A flat ribbon of five PVC-covered cores, each 0.9 mm across, leaves a small servo's case through a notch in one end wall. The wall is 1.05 mm thick. The notch is 6.1 wide and 2.1 high, and a flat rim of the same wall closes it from above when the case is screwed together.

Design the piece that fills the gap round the ribbon and keeps a tug on the lead away from the solder joints inside. Nothing may stand out beyond the wall's outer face, since the case drops into a close opening in the car. Inside there is 4 mm of free length. The servo sells 200,000 a year.

A pull can only be kept from the solder joints if the piece can't slide along the ribbon. So it is moulded straight onto the cores, in TPU, which is soft enough to be squeezed by the case.

The neck is 0.75 long and ends 0.3 mm short of the wall's outer face until it is squeezed. With 0.8 mm of TPU round the ribbon it is 6.1 wide and 2.5 high. The notch presses it to 2.1, a squeeze of 16%, which closes the gap and grips the cores.

TPU keeps its volume, though, and the notch leaves it no room at the sides. Its section round the cores falls from 11.4 to 8.9 mm², so a neck as long as the wall is thick would grow up to 0.29 mm longer, and part of that would bulge out beyond the wall, where nothing may stand out. That is why the neck is cut back by 0.3 mm at its outer end: 0.75 long, it swells to about 0.95 at most, within the wall's 1.05.

Behind the wall a flange 1.5 mm long and 4.1 high overlaps the notch by 1 mm above and below. It bears on the inside of the wall when someone tugs the lead. Its inner edges are rounded by 0.8. The ribbon lies in the mould's parting face.

CAD program (CadQuery, mm):

```python
"""Grommet. Moulded onto the ribbon; its flange takes a pull on the lead. x = 0 is the case's outer face"""

import cadquery as cq

WALL = 1.05
CORE_D = 0.9
CORE_COLOURS = ("black", "#c0281e", "white", "#e8a820", "#6b3a2c")
RIBBON_W = len(CORE_COLOURS) * CORE_D
GROMMET_WALL = 0.8
GROMMET_FLANGE_L = 1.5
NECK_SETBACK = 0.3  # behind the case's outer face; the squeezed neck swells into it
GROMMET_W, GROMMET_H = RIBBON_W + 2 * GROMMET_WALL, CORE_D + 2 * GROMMET_WALL

from_outside = (False, True, True)
neck = cq.Workplane("XY", origin=(NECK_SETBACK, 0, 0)).box(
    WALL - NECK_SETBACK, GROMMET_W, GROMMET_H, centered=from_outside
)
flange = cq.Workplane("XY", origin=(WALL, 0, 0)).box(
    GROMMET_FLANGE_L, GROMMET_W, GROMMET_H + 2 * GROMMET_WALL, centered=from_outside
)
ribbon = cq.Workplane("YZ").slot2D(RIBBON_W, CORE_D).extrude(WALL + GROMMET_FLANGE_L)
grommet = neck.union(flange).faces(">X").edges("|Y").fillet(GROMMET_WALL).cut(ribbon)

result = grommet
```
